A sewer crawler's camera lift has a guide link on its left side; this lug is that link's fixed pivot. Origin: lid surface on the machine's middle plane, directly below the pivot; x outward, y back, z up.
- Pivot at z 24: a shoulder screw with an M5 × 6 thread. The bush flange bears on the lug at x 32.5.
- The link lies from x 33.5 to 40.5 with a 7.5 mm eye radius, and swings from level forward to 66° up.
- Lid: its flat top ends at x 35.5, where a chamfer starts. Two M3 screws come up at x 32.5, y −0.5 and 10.3, and reach z 6.
- A second link moves inside x 25.5. Its end washer and screw, 6 mm radius about y −12, z 8, reach x 28.7.
- An M5 tow bolt enters from outside at y 5, z 8.
- Load: about 100 N along the link.
- Outdoors in sewage, handled roughly. One per machine, 200 a year.

The link needs a pivot 24 mm up, but the space beside it is only a few millimetres wide. That gives an L-shaped lug: a broad foot with a thin wall on its inner edge. I mill it from a stainless block, since it stands unprotected in sewage and its threads are used at every service.

The wall is 6 mm thick, the full length of the pivot's thread, and stays 1 mm clear of the moving inner link. The foot runs out to x 40, 4.5 mm past the lid's flat, and is 15 mm high, which leaves 1.5 mm under the link's eye. It starts at y −4.5, behind the other link's washer.

With 100 N at 24 mm height the rear lid screw sees about 150 N, little for an M3. The lid screws' threads are 6.8 mm deep and straddle the tow bolt's hole with more than 1 mm of metal on either side.

The part in build123d (millimetres):

```python
"""Left lug. Drawn in the machine's place: the brief's origin lies at y 62, z 109 here."""

import math
from build123d import *

THREAD_PITCH = {1.6: 0.35, 2: 0.4, 2.5: 0.45, 3: 0.5, 4: 0.7, 5: 0.8, 6: 1, 8: 1.25, 13: 1, 16: 1.5, 20: 1.5}
DRILL_POINT = 140
HALF = 40
LID_TOP = 109
SHAFT_Y, SHAFT_Z, STAGGER = 50, 117, (12, 16)
GUIDE_Y, GUIDE_Z = SHAFT_Y + STAGGER[0], SHAFT_Z + STAGGER[1]
LUG_X, LUG_Y, LUG_BASE_Z, LUG_R, TOW_BOLT = (26.5, 32.5), (57.5, 76), 124, 7, (67, 117)
LUG_SCREWS = [(32.5, 61.5), (32.5, 72.3)]
UP = (0, 0, 1)
DOWN = (0, 0, -1)
LEFT = (1, 0, 0)
BACK = (0, 1, 0)
CUT = Mode.SUBTRACT


def at(point, way=UP, x=None):
    """The place at a point whose z axis runs along way."""
    return Plane(point, x_dir=x, z_dir=way).location


def outline(*corners):
    """A polygon; a corner (x, y, r) is rounded."""
    face = Face(Wire.make_polygon([c[:2] for c in corners]))
    for x, y, r in (c for c in corners if len(c) == 3):
        face = face.fillet_2d(r, [face.vertices().sort_by_distance((x, y, 0))[0]])
    return face


def oblong(x0, x1, y0, y1, r=0):
    return outline(*[(x, y, r) if r else (x, y) for x, y in ((x0, y0), (x1, y0), (x1, y1), (x0, y1))])


def disc(d, centre=(0, 0)):
    return Face(Wire.make_circle(d / 2)).translate((*centre, 0))


def prism(face, axis, start, end, mode=Mode.ADD):
    """Extrudes a sketch along an axis. Its x and y are y and z for "x", x and z for "y"."""
    plane = {"x": Plane.YZ.offset(start), "y": Plane.XZ.offset(-start), "z": Plane.XY.offset(start)}[axis]
    extrude(plane.location * face, end - start, dir={"x": LEFT, "y": BACK, "z": UP}[axis], mode=mode)


def holes(points, way, profile):
    """Cuts holes of the profile (radius, depth) at points of a face that looks along way."""
    corners = [(0, 0), *profile] + [(0, profile[-1][1])] * bool(profile[-1][0])
    cutter = Solid.revolve(Face(Wire.make_polygon([(r, 0, -depth) for r, depth in corners])), 360, Axis.Z)
    add([at(p, way) * cutter for p in points], mode=CUT)


def drill_point(d, depth):
    return [(d / 2, depth), (0, depth + d / 2 / math.tan(math.radians(DRILL_POINT / 2)))]


def drilled(points, way, d, depth, blind=False):
    holes(points, way, [(d / 2, 0), *(drill_point(d, depth) if blind else [(d / 2, depth)])])


def tapped(points, way, size, depth):
    """A blind thread; the tap drill goes 1.6 pitches deeper."""
    core = size - THREAD_PITCH[size]
    holes(points, way, [(size / 2, 0), (size / 2, depth), (core / 2, depth), *drill_point(core, depth + 1.6 * THREAD_PITCH[size])])


side = 1

(y0, y1), out = LUG_Y, (side, 0, 0)
with BuildPart() as lug:
    prism(oblong(y0, y1, LID_TOP, LUG_BASE_Z), "x", side * LUG_X[0], side * HALF)
    prism(outline((y0, LUG_BASE_Z), (y1, LUG_BASE_Z), (GUIDE_Y + 5.9, GUIDE_Z + 3.7), (y0, GUIDE_Z)), "x", side * LUG_X[0], side * LUG_X[1])
    prism(disc(2 * LUG_R, (GUIDE_Y, GUIDE_Z)), "x", side * LUG_X[0], side * LUG_X[1])
    drilled([(side * LUG_X[1], GUIDE_Y, GUIDE_Z)], out, 5, LUG_X[1] - LUG_X[0])
    drilled([(side * HALF, *TOW_BOLT)], out, 5, HALF - LUG_X[0])
    tapped([(side * x, y, LID_TOP) for x, y in LUG_SCREWS], DOWN, 3, 6.8)

result = lug.part
```
